- Cross-piece at each end of the battery bay in a robot's thigh. It ties the legs together, stops the pack endwise and holds the bay's cover.
- Side walls: 46 mm apart inside. One M2.5 screw enters through each wall, and the line between the two is the datum.
- Pack: its end lies 3.5 mm from the datum. On the other side the bay's end wall is 5 mm away.
- Cover: a flat sheet, its inner face 12 mm behind the datum, held by one M2.5 screw from the back at mid-width.
- A lead's grommet, 6 mm across, sits 6 mm in front of the datum, 16 mm from the middle.
- The 75 g pack pushes with up to 10 N in a swing.
- The cover comes off often. Two a year.

A pack pushing with 10 N is no strain for a bar this short: 115 N mm on 15 x 6 mm gives about 1.3 MPa. The screws and the gaps around it set the section.

I saw flat 6061 bar to 46 mm. It is 6 mm high, which leaves 0.5 mm to the pack and 2 mm to the end wall, with 1.75 mm of metal above and below an M2.5 thread. It reaches 12 mm back from the screw line, to carry the cover directly, and 3 mm forward, where it stops at the edge of the lead's grommet.

Both ends and the middle of the back face are tapped M2.5, 7.5 mm deep. Three diameters of thread suit aluminium that is unscrewed often. One solid bar thus does the work of a spacer, a stop and a nut.

The model, in build123d:

```python
"""Thigh bar."""

import math
from build123d import *

PLATE_T = 2.5
LIMB_OUT = 26.5
LIMB_IN = LIMB_OUT - PLATE_T
PITCH = {2: 0.4, 2.5: 0.45, 3: 0.5}
SCREW = 2.5
ROD_THREAD = 7.5
ROD_DRILL = 9
PANEL_T = 1
THIGH_BAR_H, THIGH_BAR_FRONT, THIGH_BAR_BACK = 6, -3, 12  # they hold the pack's ends and the cover
UP = (Align.CENTER, Align.CENTER, Align.MIN)


def hole(at, along, d, depth):
    with Locations(Plane(at, z_dir=along)):
        Cylinder(d / 2, depth, align=UP, mode=Mode.SUBTRACT)


def tapped(at, along, d, thread, drilled):
    """A blind tapped hole, with its core hole and drill point."""
    core = d - PITCH[d]
    hole(at, along, d, thread)
    hole(at, along, core, drilled)
    with Locations(Plane(at, z_dir=along).offset(drilled)):
        Cone(core / 2, 0, core / 2 / math.tan(math.radians(59)), align=UP, mode=Mode.SUBTRACT)


half = LIMB_IN - PANEL_T
with BuildPart() as bar:
    with Locations((0, (THIGH_BAR_FRONT + THIGH_BAR_BACK) / 2)):
        Box(2 * half, THIGH_BAR_BACK - THIGH_BAR_FRONT, THIGH_BAR_H)
    for s in (-1, 1):
        tapped((s * half, 0, 0), (-s, 0, 0), SCREW, ROD_THREAD, ROD_DRILL)
    tapped((0, THIGH_BAR_BACK, 0), (0, -1, 0), SCREW, ROD_THREAD, ROD_DRILL)

result = bar.part
```
